- Closes the underside of a drone's nose over a cable board, and carries the socket for the spreader's plug.
- Datum: midway between the front arm hinges; x aft, y right, z up. At rest x points 8° downward.
- The board covers x -51 to 15 and y -85 to 85 at z -42. Its cables hang to z -80.
- The frame has M3 threads at z -64, at x -84 with y ±114 and at x 4 with y ±104.
- Ahead of x -100 the upper nose cover ends at z -66. From y 91 to 145 on each side a notch with 45° flanks lifts its edge to z -55; another, over the camera's neck, lifts it to z -50.
- A camera neck 44 mm wide comes down ahead of x -122.
- The socket needs a 16.3 mm hole at x -28, y 58, facing down.
- Sun, rain, dust and a daily hose rinse; 20,000 a year.

This is a wide, shallow tray that stands in the sun, so I mould it in ASA, 2 mm thick. It measures about 185 x 294 x 70 mm, with facets joined by 8 mm radii that stiffen the thin skin.

The floor lies at z -108, which leaves the cables 26 mm to turn in. The screws would have to be long to reach the frame from there, so each sits in a deep well that brings the skin up to the thread at z -64. M3 x 8 screws are then enough.

At the front the edge drops to z -66.5, half a millimetre under the nose cover. Under the cover's two side notches a straight edge would leave a gap 11.5 mm high, through which dust and the hose's water reach the cables, so there the edge follows the notches up to z -55.5. From about y 83 to 110 on each side the tray's skin stands up to 4 mm ahead of the cover's, which leaves a slit open to rain. I ask the nose cover's designer for a lip along that stretch, up to 6 mm deep, that reaches forward over my edge. A slot about 50 mm wide, open to the front, clears the camera's neck by about 3 mm on each side.

Water that gets in runs aft, because the floor slopes that way. Three 4 mm drains at x 5 let it out before it can stand round the socket.

CAD program (build123d, mm):

```python
"""Chin cover."""

import math
from functools import cache
from build123d import *

X = Vector(1, 0, 0)
Z = Vector(0, 0, 1)
CUT = Mode.SUBTRACT
DRAFT = 1  # degrees, on castings and mouldings
CLEAR = {2.5: 2.9, 3: 3.4, 4: 4.5, 5: 5.5, 6: 6.6}  # ISO 273 medium


def tan(degrees):
    return math.tan(math.radians(degrees))


def both(points):
    """The points, and their mirror images on the left side in reverse order."""
    return [*points, *[(p[0], -p[1], *p[2:]) for p in reversed(points) if p[1]]]


DRAIN_D = 4
BULKHEAD_D = 16.3
SHELL = 2
NOSE_R = 8
NOSE_RIM = -66
NOSE_NOTCHES = [(-118, 54, 11, 12), (118, 54, 11, 12)]  # in the nose cover's rim, over the chin: y, width, rise, run of the flanks
FRONT_EDGE = NOSE_RIM - 0.5
CHIN = [(-160, 45, -20), (-153, 95, -20), (-130, 140, -20), (12, 140, -20), (-157, 45, -76), (-150, 93, -76), (-127, 137, -76), (10, 137, -76),
        (-115, 70, -100), (-98, 122, -100), (8, 122, -100)]
CHIN_RIM, CHIN_SEAT, CHIN_SCREWS = -38, -64, [(-84, 114), (4, 104)]
PAYLOAD_AT = (-28, 58, -100 - NOSE_R)
CHIN_DRAINS = [(5, 0), (5, 84)]  # along the low edge of its floor
CAMERA_AT = (-141, 0, -144)


def on(at=(0, 0, 0), along=Z):
    return Plane(Vector(at), x_dir=X if abs(Vector(along).X) < 1e-9 else None, z_dir=Vector(along))


def level(z):
    return Plane.XY.offset(z)


def outline(points, radius=0):
    """A polygon; a point's third number is its own corner radius."""
    clockwise = sum(a[0] * b[1] - a[1] * b[0] for a, b in zip(points, [*points[1:], points[0]])) < 0
    with BuildSketch() as sketch:
        Polygon(*[p[:2] for p in (points[::-1] if clockwise else points)], align=None)
        for p in points:
            if r := p[2] if len(p) > 2 else radius:
                fillet(sketch.vertices().sort_by_distance((*p[:2], 0))[0], r)
    return sketch.sketch


def oblong(x, y, length, width, radius):
    with BuildSketch() as sketch:
        with Locations((x, y)):
            RectangleRounded(length, width, radius)
    return sketch.sketch


def prism(sketch, height, draft=0):
    if not draft:
        return Solid.extrude(sketch.face(), Z * height)
    solid = Solid.extrude_taper(sketch.face(), Z * abs(height), draft)
    return solid if height > 0 else solid.mirror(Plane.XY)


def pad(sketch, plane, height, draft=0, mode=Mode.ADD):
    """Extrudes a sketch from a plane; with draft it narrows away from that plane."""
    add(plane * prism(sketch, height, draft), mode=mode)


def boss(at, d, height, draft=0, along=Z, mode=Mode.ADD):
    """A round boss, or with CUT a hole; with draft it narrows away from its foot."""
    plane = on(at, Vector(along) * math.copysign(1, height))
    tip = d / 2 - abs(height) * tan(draft)
    add(Solid.make_cone(d / 2, tip, abs(height), plane) if draft else Solid.make_cylinder(d / 2, abs(height), plane), mode=mode)


def lump(points, radius):
    """The faceted body round these corner points, with every edge rounded."""
    with BuildPart() as body:
        ConvexPolyhedron(points)
        offset(amount=radius, kind=Kind.ARC)
    return body.part


def screw_well(at, depth, along=Z, d=7):
    """The outside and the room of a sunk seat for an M3 screw, from the face that it is screwed to."""
    plane = on(at, along)
    outer = Solid.make_cone(d / 2 + SHELL, d / 2 + SHELL + depth * tan(1.5), depth, plane)
    room = Solid.make_cone(d / 2, d / 2 + depth * tan(1.5), depth, plane.offset(SHELL))
    return outer, room.fuse(Solid.make_cylinder(CLEAR[3] / 2, SHELL, plane))


@cache
def chin_body(inset=0):
    with BuildPart() as body:
        add(lump(both(CHIN), NOSE_R - inset))
        split(bisect_by=level(CHIN_RIM), keep=Keep.BOTTOM)
        add([screw_well((*at, CHIN_SEAT), 50, -Z, 8)[0 if inset else 1] for at in both(CHIN_SCREWS)], mode=CUT)
    return body.part


with BuildPart() as nose_room:  # what the nose cover's rim takes off the front; the chin's edge rises into the notches
    pad(outline([(-200, FRONT_EDGE), (-100, FRONT_EDGE), (-80, 0), (-200, 0)]), Plane.XZ.offset(-200), 400)
    for y, width, rise, run in NOSE_NOTCHES:
        pad(outline([(y - width / 2 - run, FRONT_EDGE - 1), (y - width / 2, FRONT_EDGE + rise, 3), (y + width / 2, FRONT_EDGE + rise, 3), (y + width / 2 + run, FRONT_EDGE - 1)]),
            Plane.YZ.offset(-200), 200, mode=CUT)


with BuildPart() as cover:
    add(chin_body())
    add(chin_body(SHELL), mode=CUT)
    add(nose_room.part, mode=CUT)
    pad(oblong(CAMERA_AT[0] - 18, 0, 82, 52, 4), level(CHIN_RIM), -80, DRAFT, CUT)
    boss(PAYLOAD_AT, BULKHEAD_D, SHELL, mode=CUT)
    for at in both(CHIN_DRAINS):
        boss((*at, PAYLOAD_AT[2]), DRAIN_D, SHELL, mode=CUT)

result = cover.part
```
